Air tubes and sensor leads run along the outside of a machine's side beam. Three supports, 202 to 235 mm apart, keep them from sagging onto the units below.

What the support has to suit, measured from the beam's lower slot and outer face:
- The slot takes M6 nuts. The face runs from 20 mm below the slot to 60 mm above it, and is flat but for this slot and a second one like it, 40 mm higher. Both are 8.2 mm wide at the mouth.
- Tubes of 6 mm and leads of about 3 mm run 9 to 41 mm out from the face, and from 36 mm above the slot upward.
- Fitters must be able to lay a tube in, or lift one out, without undoing anything.
- Load: 10 N downward at most, anywhere on it.
- Soft polyurethane tubes rub on it whenever the machine shakes.
- Damp air. 30 pieces a year.

Tubes that must lift out need a channel open at the top. The beam's own face can be one wall of it, so the part only adds a floor and an outer lip. The upper slot opens 5 mm above that floor and is wide enough for a tube or lead to slip in, but it can't drop from there and pulls out by hand. I fold a 20 mm strip of 2 mm stainless 304 twice.

One leg lies on the beam, with a 6.6 mm hole for the slot screw. The floor's top is 31 mm above the slot, just under the lowest lead. It runs out to a lip that stands 49 mm from the beam, clear of the leads at 41 mm, and rises to 70 mm above the slot.

The worst load is 10 N at the lip: 490 N mm, which on the 13.4 x 2 mm beside the screw hole is 55 MPa. One screw is enough.

The laser leaves edges that would cut soft tube, so the part is tumbled before passivating.

CAD program (build123d, mm):

```python
"""Cable hanger."""

from build123d import *

BACK = Vector(0, 1, 0)
UP = Vector(0, 0, 1)
ORIGIN = Vector(0, 0, 0)
STANDING = (Align.CENTER, Align.CENTER, Align.MIN)
CLEARANCE = {3: 3.4, 4: 4.5, 5: 5.5, 6: 6.6, 8: 9}
ANGLE_T = 2
CABLE_HANGER_W = 20
CABLE_HANGER_PATH = [(ANGLE_T / 2, -12), (ANGLE_T / 2, 30), (50, 30), (50, 70)]


def boss(at, along, d, length, mode=Mode.ADD):
    with Locations(Plane(at, z_dir=along)):
        Cylinder(d / 2, length, align=STANDING, mode=mode)


def hole(at, along, d, depth):
    boss(at, along, d, depth, Mode.SUBTRACT)


def rounded(corners, plane=Plane.XY):
    """An outline through (x, y, corner radius)."""
    with BuildSketch(plane) as outline:
        Polygon(*[corner[:2] for corner in corners], align=None)
        for x, y, radius in corners:
            if radius:
                fillet(outline.vertices().sort_by_distance((x, y, 0))[0], radius)
    return outline.sketch


def folded(path, thickness, plane, radius=None):
    """The section of a sheet bent along this middle line; the inner radius is one thickness unless given."""
    radius = radius or thickness
    points = [Vector(*p) for p in path]
    ways = [(b - a).normalized() for a, b in zip(points, points[1:])]
    faces = {-1: [], 1: []}
    for point, before, after in zip(points, ways[:1] + ways, ways + ways[-1:]):
        mitre, turn = UP.cross(before + after) / (1 + before.dot(after)), before.cross(after).Z
        for side, corners in faces.items():
            corner = point + mitre * (side * thickness / 2)
            corners.append((corner.X, corner.Y, 0 if abs(turn) < 1e-9 else radius + thickness * (turn * side < 0)))
    return rounded(faces[-1] + faces[1][::-1], plane)


with BuildPart() as hanger:
    extrude(folded(CABLE_HANGER_PATH, ANGLE_T, Plane.YZ), CABLE_HANGER_W / 2, both=True)
    hole(ORIGIN, BACK, CLEARANCE[6], ANGLE_T)

result = hanger.part
```
